This piece joins the steering horn to the output shaft of a waterproof servo, out in the mud. Its seat is the top of the shaft, a 10 mm collar with a blind 6 mm socket reamed 7.5 mm deep, and its tip must be 8.1 mm above that seat. The horn fits the standard serration of 15 teeth, 8 mm over the tips and 7 mm at the roots, with V grooves of 100°, and is held by an M3 screw from above. At stall it passes 2.5 N m, with a side pull of 100 N that may act right at the tip; 15,000 are needed each year.

As a separate piece, the serration can be hobbed right through: below it come a neck of 6.8 mm and a shank of 6.03 mm, both under the 7 mm roots, so the hob runs out freely. The piece is turned from free-cutting brass bar, which doesn't rust.

The weakest place is the top of the shank, as the 2.5 mm hole for the thread reaches down into it. There 2.5 N m gives 60 MPa of shear, and 100 N × 8.1 mm gives 39 MPa of bending. Both are low for this brass.

The knurled shank is 7 mm long and is pressed into the socket until the shoulder seats. Spread over its surface, the torque is less than 7 MPa.

The thread is 8 mm deep and its hole ends inside the shank, with 5 mm of solid brass below, so water can't follow the screw. A small countersink leads the screw in.

CAD program (FreeCAD, mm):

```python
"""Output spline. A piece of its own, so that the hob runs out over its neck. z = 0 is the shoulder that seats on the gear's collar."""

import math
import FreeCAD as App
import Part
from FreeCAD import Vector

LEAD = 0.3  # lead-in chamfers
GEAR_GRIP = 0.03
Z_COLLAR, Z_TIP = 58.5, 66.6
SPLINE_D, SPLINE_TEETH, SPLINE_ROOT_D = 8, 15, 7  # the 15T serration of large-scale servo horns
SPLINE_ANGLE, SPLINE_ROOT_W = 100, 0.3  # V grooves
NECK_D, NECK_H = 6.8, 1
SHANK_D = 6
SHANK_L = 7
HORN_THREAD, HORN_THREAD_L, HORN_DRILL, HORN_DRILL_L, HORN_SINK_D = 3, 8, 2.5, 9.5, 3.8  # M3 horn screw


def tan(degrees):
    return math.tan(math.radians(degrees))


def turned(*corners):
    """A half section through (diameter, height) corners, revolved about z."""
    points = [Vector(d / 2, 0, z) for d, z in corners]
    section = Part.Face(Part.makePolygon(points + points[:1]))
    return section.revolve(Vector(0, 0, 0), Vector(0, 0, 1), 360)


top, shank, c = Z_TIP - Z_COLLAR, SHANK_D + GEAR_GRIP, LEAD
root, past_tip = SPLINE_ROOT_D / 2, SPLINE_D / 2 + 0.05
mouth = SPLINE_ROOT_W / 2 + (past_tip - root) * tan(SPLINE_ANGLE / 2)
spline = turned(
    (0, -SHANK_L), (shank - 2 * c, -SHANK_L), (shank, c - SHANK_L), (shank, 0), (NECK_D, 0), (NECK_D, NECK_H),
    (SPLINE_D - 2 * c, NECK_H), (SPLINE_D, NECK_H + c), (SPLINE_D, top - c), (SPLINE_D - 2 * c, top),
    (HORN_SINK_D, top), (HORN_THREAD, top - (HORN_SINK_D - HORN_THREAD) / 2), (HORN_THREAD, top - HORN_THREAD_L),
    (HORN_DRILL, top - HORN_THREAD_L), (HORN_DRILL, top - HORN_DRILL_L), (0, top - HORN_DRILL_L - HORN_DRILL / 2 * tan(20)),
)
corners = [(root, SPLINE_ROOT_W / 2), (root, -SPLINE_ROOT_W / 2), (past_tip, -mouth), (past_tip, mouth)]
points = [Vector(x, y, NECK_H) for x, y in corners]
groove = Part.Face(Part.makePolygon(points + points[:1])).extrude(Vector(0, 0, top - NECK_H))
grooves = [groove.rotated(Vector(0, 0, 0), Vector(0, 0, 1), i * 360 / SPLINE_TEETH) for i in range(SPLINE_TEETH)]

result = spline.cut(grooves)
Part.show(result)
```
